An acoustic modem stands on the foredeck of an underwater vehicle and needs a cover against ropes and knocks. The cover must let sound through. Dimensions are from the modem's centre on the deck's top.

- Modem: 64 mm wide, 110 mm long, 28 mm high.
- Deck: crowned to a radius of 853 mm across the vehicle and straight along it. The crown is 248 mm wide.
- The deck's panel ends 104 mm aft. A beacon begins 119 mm ahead.
- M4 screws come up through the deck on the centre line, 87 mm ahead and 87 mm aft.
- The inside floods. No air may stay trapped, since it would block sound and upset the trim.
- Drag is about 40 N at full speed. Seawater to 300 m.
- Production: 40 a year.

Water fills the cover, so depth doesn't load it and a thin shell is enough. The walls are 3 mm of PA12, sintered from powder. At 40 a year that saves a mould, and the curved underside costs nothing extra.

The box is 198 × 205 mm and rises 38 mm above the deck's crown. Its roof clears the modem by 7 mm. Outer edges have a 15 mm radius, so ropes slide off. The rim follows the deck's crown with a gap of 0.2 mm.

Two bosses 12 mm across stand on the centre line, ahead of the modem and behind it. Each takes a threaded insert from below, so no screw shows on top. The bosses stop 0.2 mm short of the deck, like the rim. The inserts stand out by that much and rest on the deck, or the screws would close the gap. Two M4 screws hold the 40 N of drag easily.

Two 4 mm holes pierce the front wall just under the roof, 30 mm to each side of the centre line. Some of the air leaves there as water comes in. But these holes end 0.5 mm below the roof's underside, so on a level hull they alone would leave a film of air that deep over the modem, which would block its sound. With the bow down, air also gathers aft, where they give it no way out. Four 10 mm holes therefore lead up through the roof, 84 mm to each side of the modem's centre and 87.5 mm ahead and aft of it. There the flat roof runs into its round corners, so up to 24° of tilt the highest point inside lies in a hole. Holes farther in would leave a pocket of air beyond them. Holes of that width let bubbles pass, which surface tension can hold back in 4 mm ones.

CAD program (CadQuery, mm):

```python
"""Bow housing. x to starboard, y forward, z up; the modem's centre on the deck's top lies at (0, 2117, 291)."""

import cadquery as cq

SHELL = 3
RIM_GAP = 0.1
FOREDECK = (131, 291, 8, 274)
VENT_D = 4  # vents let trapped air out
ROOF_VENT_D = 10  # bubbles pass it
BOW_HOUSING, BOW_HOUSING_TOP, BOW_HOUSING_EDGE = (198, 205), 329, 15
BOW_HOUSING_Y = 2117
BOW_HOUSING_SCREW_Y = (2030, 2204)


def crown_radius(half, high, r):
    return ((half - r) ** 2 + high ** 2 - r ** 2) / (2 * (high - r))


def rounded_box(wide, long, z, edge, wall=0):
    """A box with round edges and an open bottom."""
    return (
        cq.Workplane("XY", origin=(0, BOW_HOUSING_Y, z[0]))
        .box(wide - 2 * wall, long - 2 * wall, z[1] - wall - z[0], centered=(True, True, False))
        .edges("|Z or >Z")
        .fillet(edge - wall)
    )


half, top, r, corner_z = FOREDECK
z = (corner_z, BOW_HOUSING_TOP)
screws = [(0, y) for y in BOW_HOUSING_SCREW_Y]

housing = rounded_box(*BOW_HOUSING, z, BOW_HOUSING_EDGE).cut(
    rounded_box(*BOW_HOUSING, z, BOW_HOUSING_EDGE, SHELL)
)
posts = cq.Workplane("XY", origin=(0, 0, z[0])).pushPoints(screws).circle(6).extrude(z[1] - z[0] - 1)

# The deck's crown, with a gap, shapes the underside
gap = 2 * RIM_GAP
crown = crown_radius(half + gap, top - corner_z + gap, r + gap)
deck = (
    cq.Workplane("XZ", origin=(0, BOW_HOUSING_Y, top + gap - crown))
    .circle(crown)
    .extrude(BOW_HOUSING[1], both=True)
)

inserts = cq.Workplane("XY", origin=(0, 0, top)).pushPoints(screws).circle(5 / 2).extrude(12)

# Under the roof, through its fore edge
vents = (
    cq.Workplane("XZ", origin=(0, BOW_HOUSING_Y + BOW_HOUSING[1] / 2, z[1] - SHELL - VENT_D / 2 - 0.5))
    .pushPoints([(-30, 0), (30, 0)])
    .circle(VENT_D / 2)
    .extrude(18)
)

# Where the flat roof runs into its round corners, which are the highest points inside when the hull tilts
roof_vents = (
    cq.Workplane("XY", origin=(0, BOW_HOUSING_Y, z[1] - 2 * SHELL))
    .rarray(BOW_HOUSING[0] - 2 * BOW_HOUSING_EDGE, BOW_HOUSING[1] - 2 * BOW_HOUSING_EDGE, 2, 2)
    .circle(ROOF_VENT_D / 2)
    .extrude(3 * SHELL)
)

result = housing.union(posts).cut(deck).cut(inserts).cut(vents).cut(roof_vents)
```
